A rail runs from front to back under the top of our graphics enclosure, where the fixed cover and the removable lid meet. It bears both and gives the lid something to hook under. Datum: middle of the case's lower rear edge; x right, y forward, z up, in mm.

- End walls: inner faces y 2.2 and 379.8, 2.9 fixing holes at (x, z) (-68.7, 227) and (-19.3, 227). Between them, at (-44, 229), a 3.5 wide rivet tail stands 3.3 proud.
- Undersides of cover and lid: z 232.8. The cover ends at x -7.6, the lid starts at x 2.
- Lid hooks: 1.2 thick, from x 3, bend out to x 5.4; 12 long from y 90, 210 and 330, with 8 long toes forward. The lid moves about 10 back to lift off.
- A card latch at (7, 171) is pressed from above by screwdriver.
- The power supply's top is at z 211; cards start at x 22.

Load: 150 N at (25, 191). 20,000 a year.

The load lands just beyond the right edge at mid-span, so depth matters there. I make a channel of 1.0 mm DC01 steel, 97 mm wide, with 20 mm lips, the left one 1.8 mm above the supply. The moment is 150 x 377 / 4 = 14.1 N·m. Counting only the right half, less its hook slot, I get about 1,900 mm⁴ and 122 MPa at the lip's edge, where the steel yields at 140 or more.

Each end folds down into two flanges with a 12 mm gap, so that the rivet tail between them is free. They stand 0.2 mm off the walls for the coating.

The three hook slots are 32.7 mm long. They let the lid slide back up to 20 mm, and leave solid rail over the toes when it is shut. An 8 x 12 mm slot over the latch passes the screwdriver; it lies under the lid.

The part is pierced and blanked in a die, folded on a brake and powder coated.

The part in OpenSCAD (millimetres):

```openscad
// Top rail.

$fn = 96;

HEIGHT = 234;
DEPTH = 382;
SKIN = 1.2;
WALL = 1.0;
PLAY = 0.2; // clearances before coating: a close one,
FIT = 0.7;  // and one for faces that lie some bends apart
EDGE = 2 * SKIN; // outer radius of a cover's flange
INSIDE = SKIN + WALL; // inner face of the rear panel
LID_EDGE = 2;
RIVET_HOLE = 2.7;
TOP_RIVET = [-44, 229];
RAIL_RIVETS = [for (side = [-1, 1]) [TOP_RIVET[0] + side * 24.7, 227]];
HOOKS = [90, 210, 330];
HOOK = 12;
HOOK_RUN = 20;
HOOK_X = LID_EDGE + 1;
RAIL_X = [-81, 16];
RAIL_LIP = 20;
RAIL_END = 10.5;
RAIL_GAP = 12; // its end flanges part round the cover's top rivets
TOOL_SLOT = [12, 8]; // in the rail, over the card latch; the lid covers it
SLOT_PITCH = 20.32;
BAY_DEPTH = 13;
BAY_FACE = SKIN + BAY_DEPTH; // the brackets lie against this
OPENINGS = [for (i = [0:2]) 29.6 + i * SLOT_PITCH];
BRACKETS = [for (x = OPENINGS) x + 1];
KEY = [BRACKETS[0] - 7.4, BAY_FACE + 59.05]; // key of the PCIe x16 socket
LATCH = [90, 3.5];
PADDLE = [-20, 12];
TIP = 1.5; // corner radius of the flanges

top = HEIGHT - SKIN;
face = INSIDE + PLAY;
left = RAIL_X[0] + 2 * WALL;
right = RAIL_X[1] - 2 * WALL;
end = face + 2 * WALL;
eps = 0.01;

function arc(centre, r, from, to, steps = 24) =
    [for (i = [0:steps])
        let (a = from + (to - from) * i / steps)
        centre + r * [cos(a), sin(a)]];

// Outline of a flange seen square on, hanging from y = 0, with rounded lower corners.
module flange_outline(width, height) {
    hull() {
        for (x = [TIP, width - TIP])
            translate([x, TIP - height]) circle(r = TIP);
        translate([0, -WALL]) square([width, WALL + eps]);
    }
}

// Section across the rail, with the top of the web at y = 0.
module rail_section() {
    low = -RAIL_LIP - eps;
    polygon(concat(
        [[RAIL_X[0], low]],
        arc([left, -2 * WALL], 2 * WALL, 180, 90),
        arc([right, -2 * WALL], 2 * WALL, 90, 0),
        [[RAIL_X[1], low], [RAIL_X[1] - WALL, low]],
        arc([right, -2 * WALL], WALL, 0, 90),
        arc([left, -2 * WALL], WALL, 90, 180),
        [[RAIL_X[0] + WALL, low]]
    ));
}

// Section along the rail through an end flange, with the top of the web at y = 0.
module end_section() {
    low = -RAIL_END - eps;
    polygon(concat(
        [[face, low]],
        arc([end, -2 * WALL], 2 * WALL, 180, 90),
        [[end + WALL, 0], [end + WALL, -WALL]],
        arc([end, -2 * WALL], WALL, 90, 180),
        [[face + WALL, low]]
    ));
}

// A flange at the rear end, from start to stop along x; its web runs on into the rail's.
module end_flange(start, stop) {
    intersection() {
        translate([start - eps, 0, top])
            rotate([90, 0, 90])
                linear_extrude(stop - start + 2 * eps) end_section();
        translate([start, end + WALL + eps, top])
            rotate([90, 0, 0])
                linear_extrude(3 * WALL + 2 * eps) flange_outline(stop - start, RAIL_END);
    }
}

module web_and_side_flanges() {
    length = DEPTH - 2 * end;
    intersection() {
        translate([0, DEPTH - end + eps, top])
            rotate([90, 0, 0])
                linear_extrude(length + 2 * eps) rail_section();
        translate([RAIL_X[0] - eps, end, top])
            rotate([90, 0, 90])
                linear_extrude(RAIL_X[1] - RAIL_X[0] + 2 * eps) flange_outline(length, RAIL_LIP);
    }
}

module end_flanges() {
    end_flange(left, TOP_RIVET[0] - RAIL_GAP / 2);
    end_flange(TOP_RIVET[0] + RAIL_GAP / 2, right);
}

module rivet_holes() {
    for (p = RAIL_RIVETS)
        translate([p[0], DEPTH, p[1]])
            rotate([90, 0, 0]) cylinder(d = RIVET_HOLE, h = DEPTH);
}

module hook_slots() {
    for (y = HOOKS)
        translate([HOOK_X - FIT, y - HOOK_RUN, top - WALL - eps])
            cube([EDGE + FIT, HOOK_RUN + HOOK + FIT, WALL + 2 * eps]);
}

module tool_slot() {
    translate([
        KEY[0] + PADDLE[0] + TOOL_SLOT[1] / 2,
        KEY[1] + LATCH[0] + PADDLE[1] - TOOL_SLOT[1] / 2,
        top - WALL - eps
    ])
        linear_extrude(WALL + 2 * eps)
            hull()
                for (side = [-1, 1])
                    translate([0, side * (TOOL_SLOT[0] - TOOL_SLOT[1]) / 2])
                        circle(d = TOOL_SLOT[1]);
}

difference() {
    union() {
        web_and_side_flanges();
        end_flanges();
        translate([0, DEPTH, 0]) mirror([0, 1, 0]) end_flanges();
    }
    rivet_holes();
    hook_slots();
    tool_slot();
}
```
